Design the piston for a double-acting cylinder whose rod runs right through and stands still while the barrel moves.

The barrel bore is 50 H8 and the rod 34.96 mm. Two split collars, 38.8 mm outside and 3 mm thick, sit in grooves in the rod and take the thrust, one for each direction. Measure from the inner face of the first collar: with both collars hard against their outer groove flanks, the second one's inner face is 13.0 mm away. Leave about 0.4 mm of end room. A separate keeper covers the first collar, butts against your part and has its own guide ring. Your part must stop the second collar from falling out, and may reach 17 mm from the datum. Its far face is the end stop, against a gland face from 42 to 49 mm in diameter.

Oil is at 140 bar, 210 in proof, which gives 14 and 21 kN. The barrel travels 130 mm at 16 mm/s. Yearly need: 800.

Thrust passes through plain faces on the collars. Between the 35 mm bore and the collar's 38.8 mm rim there are 220 mm², so 14 kN gives 64 N/mm² and the proof test 95. C45 takes that unhardened.

The piston is 15.6 mm long. One end bears flat on the first collar. The other has a recess 39 mm across and 3 mm deep, which traps the second collar; 12.6 mm between the two bearing faces leaves the 0.4 mm of end room.

Outside it is 49.4 mm, so steel never runs on the bore. A 4 mm wear ring does the guiding, and a 3.2 mm double-acting seal on a 42.5 mm root holds the pressure. An O-ring groove in the bore, 2 mm deep for 2.5 mm cord, seals against the rod. I place it beside the outer seal's groove; under it, only 1.75 mm of wall would remain over the groove's whole width. Beside it the thinnest place is hardly thicker, 1.77 mm, but only from corner to corner.

It is all round work: turned from bar in two settings, then tumbled.

The part in OpenSCAD (millimetres):

```openscad
// Piston. Its origin is under the seal. It bears squarely on a split collar each way, and its recess traps the one on the +z side.

$fn = 180;

ROD_D = 35;
EDGE = 0.5;
BARREL_BORE = 50;  // H8
CORD_DEPTH = 2;
CORD_GROOVE = 3.3;
PISTON_L = 22;
PISTON_BORE = ROD_D;
PISTON_PLAY = 0.6;
// ISO 7425-1 seal, ISO 10766 rings
SEAL_ROOT = 42.5;
SEAL_W = 3.2;
WEAR_ROOT = 45;
WEAR_W = 4;
WEAR_AT = 6.6;
SPLIT_D = 39;
SPLIT_T = 3;
// from the seal: where piston and keeper meet, and the O-ring in the bore
KEEPER_AT = WEAR_W / 2 - WEAR_AT;
PISTON_CORD_AT = 3.5;

d = BARREL_BORE - PISTON_PLAY;
end = PISTON_L / 2;
eps = 0.01;

// Half section of a groove between two diameters, centred on a height.
module groove(inside, outside, width, at) {
    translate([inside / 2, at - width / 2])
        square([(outside - inside) / 2, width]);
}

module piston() {
    rotate_extrude()
        difference() {
            polygon([
                [PISTON_BORE / 2, KEEPER_AT],
                [d / 2, KEEPER_AT],
                [d / 2, end - EDGE],
                [d / 2 - EDGE, end],
                [SPLIT_D / 2 + EDGE, end],
                [SPLIT_D / 2, end - EDGE],
                [SPLIT_D / 2, end - SPLIT_T],
                [PISTON_BORE / 2, end - SPLIT_T]
            ]);
            groove(SEAL_ROOT, d + 2 * eps, SEAL_W, 0);
            groove(WEAR_ROOT, d + 2 * eps, WEAR_W, WEAR_AT);
            groove(PISTON_BORE - 2 * eps, PISTON_BORE + 2 * CORD_DEPTH, CORD_GROOVE, PISTON_CORD_AT);
        }
}

piston();
```
